Behind the wall that carries a laser receiver's optics, a 12.7 mm beam splitter cube and a 12.7 mm prism mirror must stand side by side, at the same height and square to the beam. The datum is the point where the receiving axis leaves the wall's rear face. The cube is centred on that axis, and the mirror 15 mm to its left; both centres lie 7 mm behind the wall. The wall has two 2.9 mm holes for screws from its front, 9.35 mm below the axis, at 4.5 mm right and 19.5 mm left. Detectors begin 19.9 mm behind the wall. The glass weighs 8 g and sees 36 g at launch, between -20 and 50 °C. We build two receivers a year.

Height and squareness matter here; the load is only 0.008 × 36 × 9.81 = 2.8 N. I mill a block of 6061, 34 × 14 × 8 mm, and cut both beds in the same set-up, so they lie in one plane.

Each bed is 12.9 mm wide and 1 mm deep, which leaves the glass 0.1 mm a side for adhesive. In that play the glass could turn by 0.2 / 12.7 rad, or 0.9°, so I press it against two 0.1 mm shims on the left wall of its bed while the adhesive sets. The rib between the beds, 2.1 mm wide, keeps cube and mirror apart, and the ends keep 3 mm walls. At 14 mm deep the block carries the full length of the glass and stops 5.9 mm short of the detectors.

Two M2.5 threads, 7 mm deep, enter the face that lies on the wall, 24 mm apart. They run at mid-height and stay 1.75 mm under the beds. In the wall's 2.9 mm holes the screws have 0.2 mm of play each way, enough to tip the block by 0.4 / 24 rad, or 1°. So I set the beds level, 6.35 mm below the axis, with a height gauge before I tighten the screws. Black anodising keeps stray light down.

CAD program (CadQuery, mm):

```python
"""Splitter seat.

The origin is the middle of the face that lies on the wall, 7.5 mm left of the brief's datum and 9.35 mm below it.
x is right, y leads away from the wall and z is up. RECEIVE and FOLD are the centres (x, z) of cube and mirror in the whole receiver's coordinates.
"""

import cadquery as cq

RECEIVE = (12, 17)
CUBE, FOLD = 12.7, (-3, RECEIVE[1])
SEAT = (34, 14, 8)
SEAT_X = (RECEIVE[0] + FOLD[0]) / 2
SEAT_HOLES = (-12, 12)

wide, long, high = SEAT
seat = (
    cq.Workplane("XZ")
    .rect(wide, high)
    .extrude(-long)
    # beds of the splitter and the mirror
    .pushPoints([(x - SEAT_X, high / 2) for x in (RECEIVE[0], FOLD[0])])
    .rect(CUBE + 2 * 0.1, 2 * 1)
    .cutBlind(-long)
    .pushPoints([(x, 0) for x in SEAT_HOLES])
    .circle(2.5 / 2)
    .cutBlind(-7)
)

result = seat
```
